Needed 200 times a year, this cross wall closes the front of a drone's parachute bay, ties the deck to the belly and keeps a 0.85 kg battery from sliding forward. Heights count from the deck's mid-plane: the deck is 3 mm thick, with two slots of 24.2 x 3.2 mm centred 18 mm to each side of the middle, and the belly's inner face lies about 46 mm below at the middle and 16 mm below at the side ribs, whose inner faces are 97 mm out. A window leaves the deck open above the wall from 60 to 88 mm left of the middle. Just ahead of the wall the deck is also cut away, from 14 mm left of the middle to 33 mm right of it, so that the right slot has no front edge; a servo's hanger, screwed to the deck, fills this gap and bears on the wall's front face. In the belly, the opening for the parachute's lid, 97 mm wide, reaches under the rear 1.5 mm of the wall's thickness. The battery's end face, 62 mm wide, spans heights of 7 to 48 mm behind a 10 mm foam pad, and pushes forward with 90 N when the parachute opens.

One flat piece can do all three jobs, so I cut it by laser from 3 mm plywood. Its lower edge follows the belly with 0.15 mm left for glue, and its top edge is straight over the 194 mm between the ribs, to be glued under the deck except for some 28 mm at the window. Over the lid's opening only the front 1.5 mm of the lower edge meets the belly, and glue squeezed out there must be wiped off, so that the lid stays free.

Two tabs, each 24 mm wide, pass up through the deck's slots. They locate the wall, and they go on to a height of 22 mm to become the battery's stop. This saves a separate bracket and its joint.

Each tab stands 20.5 mm above the deck. If the whole 90 N came at their tips, each would carry 45 x 20.5 = 920 N mm on a section modulus of 24 x 3² / 6 = 36 mm³, or 26 MPa. The right tab has no deck in front of it: without the hanger's help its lever reaches down to the deck's underside, and 45 x 23.5 = 1,060 N mm makes 29 MPa. Birch plywood bears that if its face grain runs up the tabs, and the foam pad spreads the real load lower down. The tabs' corners are rounded by 1 mm.

CAD program (build123d, mm):

```python
"""Front bulkhead, lying flat: x runs to the drone's left, y is the height from the deck's mid-plane, z runs forward from the battery's side."""

import math
from bisect import bisect
from build123d import *

CHORD_Z = 138  # the deck's mid-plane above the floor; it doesn't enter this part's shape
WING = [(88, 366, 19, 13, 0, 0), (114, 366, 19, 13, 0, 0), (140, 349, 18.5, 12.7, 0, 0), (170, 321, 18, 12.3, 0, 0), (200, 298, 17.5, 12, 0, 0),
        (250, 268, 16.5, 11.5, 0, 0), (300, 244, 15.5, 11, 0, 0), (400, 200, 13.5, 10, 0, 0), (500, 155, 11.5, 9, 0, 0), (560, 120, 10.2, 8, 0, 0),
        (600, 84, 9.3, 7.5, 0, 0), (640, 28, 8, 6, 1, 0), (665, -28, 6.5, 4.5, 3, 0), (682, -85, 4, 3, 6, 6), (690, -128, 1.5, 1.5, 8, 19)]
ROOT_Y = 100
ROOT_TE = 20
TE_HALF = 1.7  # a blunt trailing edge, so that the mould fills
POD = [(0, 517, -22, 1, 1, 1), (10, 516, -22, 1, 0.98, 0.89), (18, 514, -21, 1, 0.95, 0.55), (26, 512, -18, 0.99, 0.91, 0.04), (38, 507, -12, 0.98, 0.81, 0),
       (52, 498, -6, 0.95, 0.62, 0), (65, 485, 0, 0.87, 0.40, 0), (73, 473, 3, 0.70, 0.26, 0), (79, 460, 6, 0.42, 0.17, 0), (85, 445, 8, 0.16, 0.10, 0),
       (93, 425, 11, 0.03, 0.04, 0), (105, 398, 15, 0, 0, 0), (118, 373, 20, 0, 0, 0), (130, 356, 25, 0, 0, 0)]
HUMP = [(0, 0), (0.025, 18), (0.08, 32), (0.2, 38.5), (0.4, 40.5), (0.65, 42), (0.85, 40), (0.92, 33), (0.968, 10), (0.995, 0), (1.1, 0)]
KEEL = [(0, 0), (0.025, 6), (0.08, 13), (0.2, 21), (0.4, 26), (0.65, 33), (0.85, 29), (0.92, 20), (0.968, 6), (0.995, 0), (1.1, 0)]
FAIRING = [(0, 0), (0.86, 0), (0.92, 0.05), (0.968, 0.65), (0.995, 1), (1.1, 1)]
FAIRING_UP, FAIRING_DOWN = 22, 16
POD_STATIONS = [-0.09, -0.045, 0, 0.04, 0.08, 0.12, 0.17, 0.22, 0.28, 0.34, 0.41, 0.48, 0.56, 0.64, 0.71, 0.78, 0.84, 0.88, 0.91, 0.93, 0.945, 0.958, 0.969, 0.979, 0.988, 0.997, 1.008, 1.02]
SKIN = 0.9
WING_GAP = 0.65  # between the shells' flanges and the panels
BOND = 0.15  # glue line between frame and belly
PLY = 3
DECK_Z = PLY / 2
RIB_Y = ROOT_Y - PLY
FRONT_X = 335
TAB = 24
STOP_Y, STOP_H = 18, 22  # the bulkheads' tabs; the front bulkhead's stand up and stop the battery


def curve(rows, column=1):
    """A smooth function through a column of the rows, which never overshoots them."""
    xs, ys = [r[0] for r in rows], [r[column] for r in rows]
    steps = [b - a for a, b in zip(xs, xs[1:])]
    rates = [(b - a) / h for a, b, h in zip(ys, ys[1:], steps)]
    slopes = [*rates, rates[-1]]
    for _ in range(12):
        for k, (p, q, g, h) in enumerate(zip(rates, rates[1:], steps, steps[1:]), 1):
            fair = (3 * (h * p + g * q) - h * slopes[k - 1] - g * slopes[k + 1]) / (2 * (g + h))
            slopes[k] = math.copysign(min(abs(fair), 3 * abs(p), 3 * abs(q)), p) if p * q > 0 else 0

    def at(x):
        k = min(max(bisect(xs, x) - 1, 0), len(steps) - 1)
        t, h = (x - xs[k]) / steps[k], steps[k]
        return (1 + 2 * t) * (1 - t) ** 2 * ys[k] + t * (1 - t) ** 2 * h * slopes[k] + t * t * (3 - 2 * t) * ys[k + 1] + t * t * (t - 1) * h * slopes[k + 1]
    return at


def crossing(inside, low, high):
    """Where inside() ends between low and high."""
    for _ in range(26):
        middle = (low + high) / 2
        low, high = (middle, high) if inside(middle) else (low, middle)
    return low


def spaced(a, b, count):
    return [a + (b - a) * k / (count - 1) for k in range(count)]


def foil(u, face):
    """The reflexed wing section, 1 at its thickest; u squared is the share of the chord, face 1 the upper side."""
    power = 1.5 if face > 0 else 1.2
    thickest = 1 / (1 + 2 * power)
    return u * max(1 - u * u, 0) ** power / (math.sqrt(thickest) * (1 - thickest) ** power)


ACROSS = [curve([(k, math.copysign(POD[abs(k)][0], k), *POD[abs(k)][1:]) for k in range(1 - len(POD), len(POD))], c) for c in range(1, 7)]
ALONG = [curve([(math.sqrt(share), height) for share, height in rows]) for rows in (HUMP, KEEL, FAIRING)]


def pod_point(u, row, face):
    """The outside of the cover (face 1) or belly (-1): the wing's section carried inboard, with hump, keel and fairing on it."""
    y, nose, tail, hump, keel, fairing = (c(row) for c in ACROSS)
    a = abs(u)
    z = WING[0][2 if face > 0 else 3] * (nose - tail) / (WING[0][1] - ROOT_TE) * foil(a, face) + TE_HALF * a + (SKIN + WING_GAP) * math.tanh(12 * a)
    z += hump * ALONG[0](a) if face > 0 else keel * ALONG[1](a)
    z += fairing * ALONG[2](a) * (FAIRING_UP if face > 0 else FAIRING_DOWN)
    return Vector(nose + (tail - nose) * u * (a + 0.02) / 1.02, y, face * math.copysign(z, u))


def pod_normal(u, row, face):
    along = pod_point(u + 0.002, row, face) - pod_point(u - 0.002, row, face)
    return (pod_point(u, row + 0.1, face) - pod_point(u, row - 0.1, face)).cross(along).normalized() * face


def on_skin(x, y, face):
    """The skin's point over or under x, y, and its outward normal."""
    row = crossing(lambda r: ACROSS[0](r) < y, 1 - len(POD), len(POD) - 1)
    u = crossing(lambda t: pod_point(t, row, face).X > x, 0, POD_STATIONS[-1])
    return pod_point(u, row, face), pod_normal(u, row, face)


def skin_z(x, y, face, depth=0):
    point, normal = on_skin(x, y, face)
    return point.Z - depth / normal.Z


def frame_edge(places, face, gap=BOND):
    """The height at which a plate's edge clears the shell at all these places."""
    return face * min(face * skin_z(x, y, face, SKIN + gap) for x, y in places)


def bulkhead_outline(x, half, tabs, top):
    """From the deck down to the belly, with tabs up through the deck to that height."""
    bottom = [(y, frame_edge([(x, y), (x + PLY, y)], -1)) for y in spaced(-half, half, 21)]
    with BuildSketch() as outline:
        with BuildLine():
            Spline(*bottom)
            Polyline(bottom[-1], (half, -DECK_Z), (-half, -DECK_Z), bottom[0])
        make_face()
        with Locations(*[(y, top) for y in tabs]):
            RectangleRounded(TAB, top + 2 * PLY, 1, align=(Align.CENTER, Align.MAX))
    return outline.sketch


def up(x, y, z):
    """A place or point of the aircraft, raised onto the floor."""
    return [x, y, z + CHORD_Z]


air = Location(up(0, 0, 0))
at = lambda x, y, z, turn=(0, 0, 0): air * Location((x, y, z), turn)

outline = bulkhead_outline(FRONT_X, RIB_Y, (STOP_Y, -STOP_Y), STOP_H)
with BuildPart() as bulkhead:
    extrude(outline, amount=PLY, dir=(0, 0, 1))

result = bulkhead.part
```
